- Job: close the rear of a servo motor over its encoder, keep out water jets (IP55) and let the encoder lead out at the top.
- Datum: motor axis; z runs backward from the mounting face. Seen from behind, y points up and x to the right; angles run from x toward y. Nothing may pass z = 70.
- Rear bracket: face at z = 48, 80 square with corners stepped in to 26; spigot 70.85 across and 2 high; four M3 threads on an 83 circle from 60°.
- O-ring 71 x 1 round the spigot.
- Inside: encoder parts reach z = 59.2, and loose cores run round at up to 33.4 from the axis. The earth core, bending to its terminal on the rear bracket, reaches 34.3 from the axis near z = 52.
- Lead: 5.5 thick, leaving upward at z = 54.3. A ferrule on it, 7.2 across, pulls on the wall from inside with up to 150 N.
- Outside, a clamp of 24 x 10 presses a rubber bush, 8.5 across and 3 high, down to 2.5. Its two M2.5 screws sit 8.7 either side of the lead.
- Yearly need: 20,000.

The cover is a shallow box with screw recesses and thick corners, so A380 is die-cast with 1.2° of draft; the mouth is turned and the lead's seat milled.

- **Height:** the roof's inside lies at z = 61, 1.8 above the tallest encoder part. With 2.5 of roof the cover ends at 63.5.
- **O-ring seat:** 0.75 deep, which squeezes the 1 mm cord by a quarter while the faces meet metal to metal.
- **Lead exit:** a flat at y = 39.4 seats the clamp. The bush lies in a counterbore 8.5 across and 2.5 deep. Below it the hole narrows to 5.8, so about 2 mm of wall stops the ferrule.
- **Clamp threads:** blind, 4.3 deep. A through hole would open the encoder to water.
- **Cover screws:** their seats at z = 59.5 sink the 2.4 mm heads below the roof. The recesses are open to the side and to the corner.
- **Corners:** four tapered cores, 10.5 deep once the mouth is turned, take out thick metal.

The part in CadQuery (millimetres):

```python
"""Encoder cover."""

import math
import cadquery as cq

FLANGE = 80
STEP = 26
STEP_R = 6
EDGE_R = 2.5
COVER_START = 48
COVER_END = 63.5
TIE_PCD = 83
TIE_ANGLE = 30
COVER_SCREW_ANGLE = 60
STOCK = 0.5  # on cast faces that are machined
DRAFT = 1.5
PITCH = {2: 0.4, 2.5: 0.45, 3: 0.5}
CLEAR = {2: 2.4, 2.5: 2.9, 3: 3.4}
CORD_DEPTH = 0.75
CORD_ROOM = 1.4
DECK_D = 71
COVER_WALL = 2.5
COVER_R = 0.8
COVER_DRAFT = 1.2
COVER_PILOT_Z = 50.5
COVER_SEAT_Z = 59.5
COVER_RECESS_R = 3.1
COVER_CORE_D, COVER_CORE_DEPTH = 4.6, 11
CLAMP_Z = 54.3
CLAMP_W, CLAMP_L, CLAMP_H, CLAMP_R = 24, 10, 8.6, 1.5
CLAMP_Y = 39.4
CLAMP_SCREW_X = 8.7
CLAMP_TAP_DEPTH = 4.3  # blind, so that the encoder stays sealed
CLAMP_PLAY = 0.15
BUSH_D = 8.5
BUSH_FITTED = 2.5
BUSH_WAY = 5.8
FAR = FLANGE  # beyond every piece


def polar(r, angle):
    return r * math.cos(math.radians(angle)), r * math.sin(math.radians(angle))


def circle_of(pcd, count, angle):
    return [polar(pcd / 2, angle + k * 360 / count) for k in range(count)]


def lean(height, angle):
    return height * math.tan(math.radians(angle))


TIES = circle_of(TIE_PCD, 4, TIE_ANGLE)
COVER_SCREWS = circle_of(TIE_PCD, 4, COVER_SCREW_ANGLE)


def body_outline():
    """The section that frame, brackets and cover share."""
    inner = cq.selectors.BoxSelector((-STEP - 1, -STEP - 1, -1), (STEP + 1, STEP + 1, 1))
    return (
        cq.Sketch()
        .rect(FLANGE, 2 * STEP)
        .rect(2 * STEP, FLANGE)
        .clean()
        .vertices(inner)
        .fillet(STEP_R)
        .reset()
        .vertices("<X or >X or <Y or >Y")
        .fillet(EDGE_R)
        .reset()
    )


def turned(points):
    """A half section (radius, z) revolved about Z."""
    return cq.Workplane("XZ").polyline(points).close().revolve(360, (0, 0, 0), (0, 1, 0))


def blind_hole(d, depth, core):
    """A blind hole from y = 0 toward -Y, ending in the point of its drill."""
    return (
        cq.Workplane("XY")
        .polyline([(0, 0), (d / 2, 0), (d / 2, -depth), (core / 2, -depth), (0, -depth - lean(core / 2, 31))])
        .close()
        .revolve(360, (0, 0, 0), (0, 1, 0))
    )


COVER_MOUTH = [
    (DECK_D / 2 + CORD_ROOM, COVER_START),
    (DECK_D / 2 + CORD_ROOM, COVER_START + CORD_DEPTH),
    (DECK_D / 2 + 0.2, COVER_START + CORD_DEPTH),
    (DECK_D / 2, COVER_START + CORD_DEPTH + 0.2),
    (DECK_D / 2, COVER_PILOT_Z),
    (DECK_D / 2 - 1.5, COVER_PILOT_Z + 1.5),
]


def cover_casting():
    """The encoder cover as it leaves the die."""
    mouth, roof = COVER_START - STOCK, COVER_END - COVER_WALL
    x, y = polar(TIE_PCD / 2, COVER_SCREW_ANGLE)
    casting = (
        cq.Workplane("XY", origin=(0, 0, mouth))
        .placeSketch(body_outline())
        .extrude(COVER_END - mouth, taper=COVER_DRAFT)
        .faces(">Z")
        .edges()
        .fillet(COVER_R)
    )

    # the screw heads' recesses, open to the side and to the corner
    recess = (
        cq.Workplane("XY", origin=(x + COVER_RECESS_R, y + COVER_RECESS_R, COVER_SEAT_Z))
        .placeSketch(cq.Sketch().rect(4 * COVER_RECESS_R, 4 * COVER_RECESS_R).vertices().fillet(COVER_RECESS_R))
        .extrude(COVER_END - COVER_SEAT_Z + 1, taper=-2 * DRAFT)
    )
    for turn in range(0, 360, 90):
        casting = casting.cut(recess.rotate((0, 0, 0), (0, 0, 1), turn))

    cavity = (
        turned([(0, mouth), (DECK_D / 2 - 0.3, mouth), (DECK_D / 2 - 0.9, roof), (0, roof)])
        .faces(">Z")
        .edges()
        .fillet(1.5)
    )
    cores = (
        cq.Workplane("XY", origin=(0, 0, mouth))
        .pushPoints(TIES)
        .circle(COVER_CORE_D / 2)
        .extrude(COVER_CORE_DEPTH, taper=2 * DRAFT)
    )
    return casting.cut(cavity).cut(cores)


cover = cover_casting().cut(
    turned([(FAR, 0), (FAR, COVER_START), *COVER_MOUTH, (0, COVER_MOUTH[-1][1]), (0, 0)])
)
cover = cover.cut(cq.Workplane("XY").pushPoints(COVER_SCREWS).circle(CLEAR[3] / 2).extrude(FAR))

# the clamp's seat
clamp_plane = cq.Plane(origin=(0, CLAMP_Y, CLAMP_Z), xDir=(1, 0, 0), normal=(0, 1, 0))
seat = (
    cq.Workplane(clamp_plane)
    .placeSketch(
        cq.Sketch()
        .rect(CLAMP_W + 2 * CLAMP_PLAY, CLAMP_L + 2 * CLAMP_PLAY)
        .vertices()
        .fillet(CLAMP_R + CLAMP_PLAY)
    )
    .extrude(CLAMP_H)
)
bush_way = cq.Workplane(clamp_plane).circle(BUSH_WAY / 2).extrude(-CLAMP_H)
bush_seat = cq.Workplane(clamp_plane).circle(BUSH_D / 2).extrude(-BUSH_FITTED)
cover = cover.cut(seat).cut(bush_way).cut(bush_seat)

tapped = blind_hole(2.5, CLAMP_TAP_DEPTH, 2.5 - PITCH[2.5])
for x in (-CLAMP_SCREW_X, CLAMP_SCREW_X):
    cover = cover.cut(tapped.translate((x, CLAMP_Y, CLAMP_Z)))

result = cover
```
